A robot joint's output turns in one crossed roller bearing. This part holds the bearing's outer ring in the fixed housing. Positions count rearward from the ring's rear face.

- Outer ring: 41 mm outside. Its rear face reaches in to 36 mm, where the seal begins. The seal must stay free.
- Housing: female thread M43 × 0.5 from 0.3 to 2.0 mm, with a 43.2 mm relief ahead of it.
- A gear's fixed face closes the space at 2.0 mm.
- A nut 35 mm across turns inside, at the same depth.
- Load: the link tilts the bearing with up to 37 N·m.
- It is fitted from the rear with a hand tool, and must come out again. It is slipped over the output before the three planet gears, and tightened with them in place; they begin at 2.2 mm and stand out to 39.7 mm across.
- Indoors, next to gear grease; 1,500 a year.

The space is only 2 mm deep and already threaded, so the part is a flat threaded ring, 1.8 mm thick. That leaves 0.2 mm to the gear behind.

A tilt of 37 N·m puts at most 4 × 37,000 / (π × 43²) = 25 N on each millimetre of the thread's circumference. The ring is screwed home to 15 N·m, with thread lock so that it doesn't work loose. At a friction of 0.1 this clamps with 3.3 kN, another 25 N on each millimetre. Behind the 0.3 mm lead chamfer, 1.5 mm of thread engages, three turns. If half of that depth is metal in shear, the stress is 67 MPa. Aluminium 7075 takes this easily.

The 37 mm bore stays 0.5 mm outside the seal's edge and 1 mm clear of the turning nut. It can't pass the planets, so the ring goes on the output ahead of them, and once unscrewed comes out of the housing with the output. Thread and clamping face are turned in one chucking, so that the face pulls up square on the bearing. Four slots, 2.5 mm wide and 0.6 mm deep, are milled across the rear face for a castle spanner. Its prongs lie between 40 and 42.3 mm across, to pass outside the planets and inside the housing's thread.

CAD program (build123d, mm):

```python
"""Bearing retainer."""

import math
from build123d import *

EDGE = 0.15
LEAD = 0.3
LOCK_T = 1.8
LOCK_SLOT = (2.5, 0.6)  # width and depth; four, for a castle spanner
RETAINER_THREAD, RETAINER_BORE = 43, 37
RETAINER_OUTSIDE = [(RETAINER_THREAD, 0, LEAD), (RETAINER_THREAD, LOCK_T)]
RETAINER_INSIDE = [(RETAINER_BORE, 0, EDGE), (RETAINER_BORE, LOCK_T)]


def chamfered(corners):
    """The closed run of (diameter, z) through these corners, with their chamfers cut."""
    run = []
    for before, corner, after in zip([corners[-1], *corners], corners, [*corners[1:], corners[0]]):
        size = corner[2] if len(corner) > 2 else 0
        for other in (before, after) if size else ():
            share = size / math.hypot((other[0] - corner[0]) / 2, other[1] - corner[1])
            run.append((corner[0] + (other[0] - corner[0]) * share, corner[1] + (other[1] - corner[1]) * share))
        if not size:
            run.append(corner[:2])
    return run


def section(outside, inside=None):
    """Half the section of a turned piece; outside and inside both run from front to rear."""
    inside = inside or [(0, outside[0][1]), (0, outside[-1][1])]
    with BuildSketch(Plane.XZ) as half:
        with BuildLine():
            Polyline([(d / 2, z) for d, z in chamfered(outside + inside[::-1])], close=True)
        make_face()
    return half.sketch


def spanner_slots():
    with BuildSketch() as slots, PolarLocations(RETAINER_THREAD / 2, 4):
        Rectangle(RETAINER_THREAD / 2, LOCK_SLOT[0])
    return slots.sketch


with BuildPart() as retainer:
    revolve(section(RETAINER_OUTSIDE, RETAINER_INSIDE), Axis.Z)
    with BuildSketch(Plane.XY.offset(LOCK_T)):
        add(spanner_slots())
    extrude(amount=-LOCK_SLOT[1], mode=Mode.SUBTRACT)

result = retainer.part
```
